Design the moving closure of a high-vacuum valve. It travels 14 mm and shuts a port by pressing a rubber ring on a flat seat, 36 mm outside with a 22 mm bore. The datum is its sealing face; depths run backwards.

- Ring: 23.6 x 2.65 mm, to be squeezed 20 to 28% and then stopped by metal. It must not pull out.
- A separate retainer forms the ring's inner lip. Its 10 mm shoulder rests 2.1 mm deep; its peg is 6.04 mm across and ends 7.1 mm deep.
- Bellows: thin-walled, 42 mm outside, 27 mm inside, joined tight at 7 mm.
- Spring: 25 mm outside, 19.4 mm inside, bearing at 7 mm. It must not rub the bellows.
- Stem: M8 stud 12 mm long, shoulder at 32 mm.

It lands with up to 1.2 kN. The front sees 1e-8 mbar, the inside of the bellows air. Bakes reach 120 °C. 2,000 a year.

Since the bellows is welded on, I use 316L, turned. The head is 33 mm across and 7 mm thick, with a 42 mm lip at its back only 0.8 mm thick for the weld.

The ring's groove is 2.1 mm deep, which gives 21% squeeze. Its outer wall leans at 66° to hold the ring, with a lip rounded to 0.25 mm. Because the inner lip is a separate piece, the whole centre is an open recess and the tool reaches the floor easily. A flat between about 29 and 32 mm across meets the seat; 1.2 kN over 134 mm² is 9 MPa.

Behind the head, an 18.8 mm boss runs inside the spring with 0.3 mm all round and keeps its coils off the bellows.

The peg's hole is 8 mm deep and the M8 thread 15.5 mm from the back. Between them 8.5 mm of solid steel keeps air from vacuum. A 1 mm cross hole vents the groove's outer corner.

CAD program (OpenSCAD, mm):

```openscad
// Poppet.

$fn = 96;
eps = 0.01;

SEAM = 0.5;
POPPET_D = 33;
POPPET_T = 7;
POPPET_L = 32;
POPPET_BOSS = 18.8;
POPPET_TAP = 15.5;
SEAT_RING = [23.6, 2.65];
DOVETAIL_MOUTH = 2.2;
DOVETAIL_DEEP = 2.1;
DOVETAIL_ANGLE = 66;
DOVETAIL_LIP_R = 0.25;
DOVETAIL_ROOT_R = 0.4;
PEG_D = 6;
PEG_HOLE = 8;
BLEED_D = 1;
BLEED_DROP = 1.5;
BELLOWS_D = 42;
LIP_T = 0.8;
M8 = 8;
DOVETAIL_D = SEAT_RING[0] + SEAT_RING[1];
DOVETAIL_FLOOR = DOVETAIL_MOUTH + 2 * DOVETAIL_DEEP / tan(DOVETAIL_ANGLE);

// Points on an arc about c, from angle a to angle b.
function arc(c, r, a, b, n = 16) =
    [for (i = [0:n]) c + r * [cos(a + (b - a) * i / n), sin(a + (b - a) * i / n)]];

// The poppet's outline, in radius and height.
module body_section() {
    polygon([
        [0, 0],
        [POPPET_D / 2 - SEAM, 0],
        [POPPET_D / 2, -SEAM],
        [POPPET_D / 2, -POPPET_T + LIP_T],
        [BELLOWS_D / 2, -POPPET_T + LIP_T],  // weld lip
        [BELLOWS_D / 2, -POPPET_T],
        [POPPET_BOSS / 2, -POPPET_T],  // keeps the spring off the bellows
        [POPPET_BOSS / 2, -POPPET_L + SEAM],
        [POPPET_BOSS / 2 - SEAM, -POPPET_L],
        [0, -POPPET_L]
    ]);
}

// The seat ring's groove, in radius and height, with rounded lip and corner,
// open to the recess inside it.
module dovetail_section() {
    root = [(DOVETAIL_D + DOVETAIL_FLOOR) / 2 - DOVETAIL_ROOT_R / tan(DOVETAIL_ANGLE / 2),
            -DOVETAIL_DEEP + DOVETAIL_ROOT_R];
    lip = [(DOVETAIL_D + DOVETAIL_MOUTH) / 2 + DOVETAIL_LIP_R / tan(DOVETAIL_ANGLE / 2),
           -DOVETAIL_LIP_R];
    polygon(concat(
        [[0, -DOVETAIL_DEEP]],
        arc(root, DOVETAIL_ROOT_R, -90, 90 - DOVETAIL_ANGLE),
        arc(lip, DOVETAIL_LIP_R, 270 - DOVETAIL_ANGLE, 90),
        [[lip[0], eps], [0, eps]]
    ));
}

module poppet() {
    difference() {
        rotate_extrude() body_section();
        translate([0, 0, -POPPET_L - eps])
            cylinder(d = M8, h = POPPET_TAP + eps);
        rotate_extrude() dovetail_section();
        translate([0, 0, -PEG_HOLE])
            cylinder(d = PEG_D, h = PEG_HOLE + eps);
        // vents the groove's outer corner
        translate([DOVETAIL_D / 2, 0, -BLEED_DROP])
            rotate([0, 90, 0])
                cylinder(d = BLEED_D, h = POPPET_D);
    }
}

poppet();
```
